A lidar hangs dome down under the flat plastic lid of a robot's box, and this part joins the two and cools the lidar. The lidar is 65 x 65 mm, weighs 0.265 kg and has four M3 threads, 6 mm deep, at 48 x 36 mm about its centre; its maker asks for at least 10,000 mm² of bare metal plate, 3 mm thick. The lid is 180 x 136 mm, centred on the lidar, and has M3 holes at 144 x 96 mm. A clamp for the lidar's plug is held by two more M3 screws, which also pass through the lid, 72 mm from the centre towards the plug and 15 mm to each side. The part lies flat against the lid, so nothing may stand up on that side. It works outdoors in showers. One is fitted to each of ten robots a year.

Cooling sets the size here, not the 2.6 N that the lidar weighs. A plate of 160 x 112 mm has 17,900 mm² on its lower face. The lidar covers about 3,900, which leaves some 14,000 mm² for the clamp's foot and the open air, well above the 10,000 asked for. The plate still lies within the lid.

It is 3 mm thick, as the lidar's maker requires. Bare 5052 conducts well and withstands showers without a coating.

The lidar's four holes are countersunk from the lid's side, so the M3 heads lie flush and the plate can sit flat. An 8 mm screw then reaches 5 mm into the lidar's 6 mm thread. Six plain 3.4 mm holes take the lid's and the clamp's screws. Outline and plain holes are laser-cut; the four countersunk ones are drilled in a jig. Corners have a 6 mm radius.

The part in OpenSCAD (millimetres):

```openscad
// Lidar plate.

$fn = 96;
eps = 0.01;

SIDES = [-1, 1];
CLEAR = 3.4;  // M3
SINK = 6.72;  // ISO 10642 heads
BOX_X = 11;
LIDAR_PLATE = [160, 112, 3];
LIDAR_PLATE_R = 6;
LIDAR_PLATE_HOLES = [144, 96];
LIDAR_HOLES = [48, 36];
CLAMP_X = -61;
CLAMP_PITCH = 30;

function corners(size) = [for (a = SIDES, b = SIDES) [a * size.x / 2, b * size.y / 2]];

LID_BOLTS = concat(
    corners(LIDAR_PLATE_HOLES),
    [for (side = SIDES) [CLAMP_X - BOX_X, side * CLAMP_PITCH / 2]]
);

module rounded_rectangle(w, h, r) {
    offset(r = r)
        square([w - 2 * r, h - 2 * r], center = true);
}

// 90 degree countersink, going down from z = 0
module sunk_hole(depth) {
    sink_depth = (SINK - CLEAR) / 2;
    translate([0, 0, -depth - eps])
        cylinder(d = CLEAR, h = depth + 2 * eps);
    translate([0, 0, -sink_depth])
        cylinder(r1 = CLEAR / 2, r2 = SINK / 2 + eps, h = sink_depth + eps);
}

module plate() {
    difference() {
        linear_extrude(LIDAR_PLATE.z)
            difference() {
                rounded_rectangle(LIDAR_PLATE.x, LIDAR_PLATE.y, LIDAR_PLATE_R);
                for (p = LID_BOLTS)
                    translate(p)
                        circle(d = CLEAR);
            }
        // the lidar's own pattern
        for (p = corners(LIDAR_HOLES))
            translate([p.x, p.y, LIDAR_PLATE.z])
                sunk_hole(LIDAR_PLATE.z);
    }
}

plate();
```
